- Stops the lock nut of a lathe spindle from turning on its thread.
- The shaft is 35 mm, with a groove along it 5 mm wide and 15 mm from the axis at its floor.
- The nut is 45 mm across and 6 mm thick, with four slots 5 mm wide, open from 20.5 mm radius outward. Its face is flat to 20.2 mm radius; beyond that it slopes away at 30°.
- Behind the washer is a flat steel face.
- The nut clamps through the washer with about 7 kN. Once tight, it may be turned by no more than 7° either way to reach a locking position.
- Locked by hand at assembly; 1,000 a year.

With four slots in the nut, the number of tabs decides how finely it can be locked. Seven shares no factor with four, so there are 28 positions, 12.9° apart. The nut never has to turn more than 6.5° to the nearest one.

The blank is laser-cut from 1 mm DC01, which is soft enough to fold through 90° at a 0.5 mm inside radius. An inner tongue 4.5 mm wide reaches to 15.3 mm radius and slides in the shaft's groove, so the washer cannot turn.

The tabs are also 4.5 mm wide and start at 20.2 mm radius, where the nut's flat face ends. All are dished by 25°, which clears the nut's 30° slope and gives a tool an edge to push. One is then folded fully into a slot.

The model, in FreeCAD:

```python
"""Tab washer."""

from math import cos, radians, sin

import FreeCAD as App
import Part
from FreeCAD import Vector

NUT_FACE_R = 20.2
WASHER_T, RING_BORE = 1, 35.2
TABS, TAB_W, TAB_L, TAB_BEND, TAB_DISH = 7, 4.5, 5, 0.5, 25
TONGUE_R = 15.3


def make_tab(angle):
    """One outer tab of the washer, bent up by an angle."""
    bend = Vector(NUT_FACE_R, 0, WASHER_T + TAB_BEND)
    bend_dir = Vector(0, -1, 0)
    root = Part.Face(Part.makePolygon([
        Vector(NUT_FACE_R, -TAB_W / 2, 0),
        Vector(NUT_FACE_R, TAB_W / 2, 0),
        Vector(NUT_FACE_R, TAB_W / 2, WASHER_T),
        Vector(NUT_FACE_R, -TAB_W / 2, WASHER_T),
        Vector(NUT_FACE_R, -TAB_W / 2, 0),
    ]))
    tab = Part.makeBox(WASHER_T, TAB_W, WASHER_T, Vector(NUT_FACE_R - WASHER_T, -TAB_W / 2, 0))
    curve = root.revolve(bend, bend_dir, angle)
    length = TAB_L - radians(angle) * (TAB_BEND + 0.38 * WASHER_T)
    direction = Vector(cos(radians(angle)), 0, sin(radians(angle)))
    blade = root.rotated(bend, bend_dir, angle).extrude(direction * length)
    return tab.multiFuse([curve, blade]).removeSplitter()


locking_angle = 90

washer = Part.makeCylinder(NUT_FACE_R, WASHER_T)
washer = washer.cut(Part.makeCylinder(RING_BORE / 2, WASHER_T))
tongue = Part.makeBox(RING_BORE / 2 + 1 - TONGUE_R, TAB_W, WASHER_T, Vector(TONGUE_R, -TAB_W / 2, 0))
tabs = [
    make_tab(TAB_DISH if n else locking_angle).rotated(Vector(0, 0, 0), Vector(0, 0, 1), n * 360 / TABS)
    for n in range(TABS)
]

result = washer.multiFuse([tongue] + tabs).removeSplitter()
Part.show(result)
```
